On top of a skimmer's waste cup sits a cover that the owner lifts off by hand each week. From the common axis, the cup's wall is a clear acrylic tube, 125 mm outside with a 3 mm wall, and the cover rests loose on its rim but may not slide off. Beneath the cover hangs a second acrylic tube, 100 mm outside with a 3 mm wall, fixed for good, which turns the rising foam down into the cup. The air that came with the foam, fed in through a 4 mm bore, has to escape between the two tubes without building up pressure. Salt spray reaches it all the time. Yearly quantity: 1,500.

Two concentric grooves in one flat disc do both locating jobs, so the lid is routed from 5 mm acrylic sheet. Acrylic also bonds to the hanging tube.

- **Grooves:** both 2 mm deep, leaving 3 mm of sheet. The one for the cup's wall has 1 mm of play on the diameter, so the lid drops on and turns freely. The one for the hanging tube has 0.6 mm, for gap-filling cement.
- **Rim:** 135 mm across, which overhangs the cup by 5 mm all round as a finger hold. The top edge is rounded to 1 mm.
- **Vents:** four slots, 4 mm wide, on a 55 mm radius. That is midway between the two tubes, so the foam has to go down round the inner one before anything reaches them. Each has about 51 mm², 204 mm² in all, against 12.6 mm² in the 4 mm air feed.

The grooves are cut from below and the edge from above, in two set-ups.

The model, in OpenSCAD:

```openscad
// Lid.

$fn = 96;
RIM_FN = 360; // facets of the large circles
eps = 0.01;

// sheet, clear tube, depth of a tube's groove
PLATE = 5;
WALL = 3;
GROOVE = 2;
TUBE_PLAY = 0.6;
EDGE_R = 1;
CUP_D = 125;
LID_D = 135;
LID_PLAY = 1;
BAFFLE_D = 100;
VENTS = 4;
VENT_R = 55;
VENT_W = 4;
VENT_ARC = 10;
VENT_ANGLE = 53;

module tube_groove(d, wall, play) {
    translate([0, 0, -eps])
        linear_extrude(GROOVE + eps)
            difference() {
                circle(r = (d + play) / 2, $fn = RIM_FN);
                circle(r = (d - play) / 2 - wall, $fn = RIM_FN);
            }
}

function polar(r, angle) = [r * cos(angle), r * sin(angle)];

// curved slot with round ends
module vent(angle) {
    inner = VENT_R - VENT_W / 2;
    outer = VENT_R + VENT_W / 2;
    start = angle - VENT_ARC / 2;
    end = angle + VENT_ARC / 2;
    translate([0, 0, -eps])
        linear_extrude(PLATE + 2 * eps)
            polygon(concat(
                [for (a = [1 : VENT_ARC - 1]) polar(outer, start + a)],
                [for (a = [0 : 5 : 180]) polar(VENT_R, end) + polar(VENT_W / 2, end + a)],
                [for (a = [1 : VENT_ARC - 1]) polar(inner, end - a)],
                [for (a = [0 : 5 : 180]) polar(VENT_R, start) + polar(VENT_W / 2, start + 180 + a)]
            ));
}

// disc with a rounded top edge
module plate() {
    rotate_extrude($fn = RIM_FN)
        polygon(concat(
            [[0, 0], [LID_D / 2, 0]],
            [for (a = [0 : 5 : 90])
                [LID_D / 2 - EDGE_R, PLATE - EDGE_R] + polar(EDGE_R, a)],
            [[0, PLATE]]
        ));
}

module lid() {
    difference() {
        plate();
        tube_groove(CUP_D, WALL, LID_PLAY);
        tube_groove(BAFFLE_D, WALL, TUBE_PLAY);
        for (k = [0 : VENTS - 1])
            vent(VENT_ANGLE + k * 360 / VENTS);
    }
}

lid();
```
